A four-wheeled pushing robot needs an upright at each left wheel, two a year, that holds the wheel's bearing housing and ties the base to the deck. From the axle's centre, the base's top is 12.5 mm below and the deck's top 47.5 mm above; the deck's 10 mm edge meets the inner face, with a screw hole at half its thickness, 5 mm ahead of the axle, and the base has a screw hole 16.5 mm ahead of the axle. The upright stands in a notch of the deck that begins 22.5 mm ahead of the axle; at the front wheel it ends 15.5 mm behind the axle, at the rear wheel it is open to the rear. At the rear wheel a wall stands against the upright, 15 mm behind the axle. The housing's 22 mm round body passes through, its 5 mm flange lies on the inner face with holes 15.5 mm up and 8.5 mm to either side, and a key must rise from the base to the axle's underside, 2 mm outboard of the inner face. Indoors, the wheel may take a 60 N rearward knock about 56 mm outboard of that face.

The key decides the shape. It rises within the upright's own thickness, so a plain round hole for the housing would block it. I open the 22.2 mm hole downward into a slot, which leaves two legs.

The part is routed from 10 mm plywood, 37 mm long and 60 mm high. The front leg is 10.9 mm wide and takes a screw from below. The rear leg is only 3.9 mm wide beside the housing, so the slot stops 4 mm behind the axle and the leg widens to an 11 mm foot for glue. The knock twists the upright by 60 × 51 = 3.1 N m about its middle. If the feet alone take that, 26 mm apart, each sees about 119 N, or 1.1 MPa in the glue. The narrow leg then bends at about 23 MPa, which I want tested.

The flange's pilot holes stop 8.5 mm deep, short of the outer face. A countersunk screw near the top goes into the deck's edge.

The model, in OpenSCAD:

```openscad
// Left cheek. Lies on its inner face, with the axle at the origin.

$fn = 96;
eps = 0.01;

WHEEL_D = 65;
AXLE_Z = WHEEL_D / 2;
PLY = 10;
SCREW_D = 3;
CLEAR_D = 3.2;
PILOT_D = 2.1;
SINK_D = 2 * SCREW_D;
FRAME_SCREW_L = 25;
PILOT_DEPTH = FRAME_SCREW_L - PLY + 2;
BASE_Z = 10;
BASE_TOP = BASE_Z + PLY;
DECK_TOP = 80;
DECK_Z = DECK_TOP - PLY;
CHEEK_FRONT = -22;  // from the axle
CHEEK_REAR = 15;
CHEEK_SLOT = 22.2;
CHEEK_TOE = 4;  // the thin rear leg curls under the bearing housing to a wide glued foot
CHEEK_SCREW_X = -5;
CHEEK_SCREW = [CHEEK_SCREW_X, DECK_Z + PLY / 2 - AXLE_Z];
CHEEK_FOOT_X = (CHEEK_FRONT - CHEEK_SLOT / 2) / 2;  // screw from below
FLANGE_T = 5;
FLANGE_HALF = 14;
FLANGE_ABOVE = 21;
FLANGE_R = 5.5;
FLANGE_HOLES = [for (side = [-1, 1]) [FLANGE_ABOVE - FLANGE_R, side * (FLANGE_HALF - FLANGE_R)]];  // up and along from the axle
FLANGE_SCREW_L = 13;
FLANGE_PILOT = 2.5;
FLANGE_PILOT_DEPTH = FLANGE_SCREW_L - FLANGE_T + 0.5;

CHEEK_PILOTS = [for (h = FLANGE_HOLES) [h[1], h[0]]];

foot = BASE_TOP - AXLE_Z;
top = DECK_TOP - AXLE_Z;

module profile() {
    difference() {
        translate([CHEEK_FRONT, foot])
            square([CHEEK_REAR - CHEEK_FRONT, top - foot]);
        circle(d = CHEEK_SLOT);
        translate([-CHEEK_SLOT / 2, foot - eps])
            square([CHEEK_SLOT / 2 + CHEEK_TOE, -foot + eps]);
    }
}

// A through hole with a 90 degree countersink in the top face.
module countersunk_hole() {
    sink = (SINK_D - CLEAR_D) / 2;
    translate([0, 0, -eps])
        cylinder(d = CLEAR_D, h = PLY + 2 * eps);
    translate([0, 0, PLY - sink])
        cylinder(r1 = CLEAR_D / 2, r2 = SINK_D / 2 + eps, h = sink + eps);
}

difference() {
    linear_extrude(PLY)
        profile();
    translate(CHEEK_SCREW)
        countersunk_hole();
    for (p = CHEEK_PILOTS)
        translate([p[0], p[1], -eps])
            cylinder(d = FLANGE_PILOT, h = FLANGE_PILOT_DEPTH + eps);
    translate([CHEEK_FOOT_X, foot - eps, PLY / 2])
        rotate([-90, 0, 0])
            cylinder(d = PILOT_D, h = PILOT_DEPTH + eps);
}
```
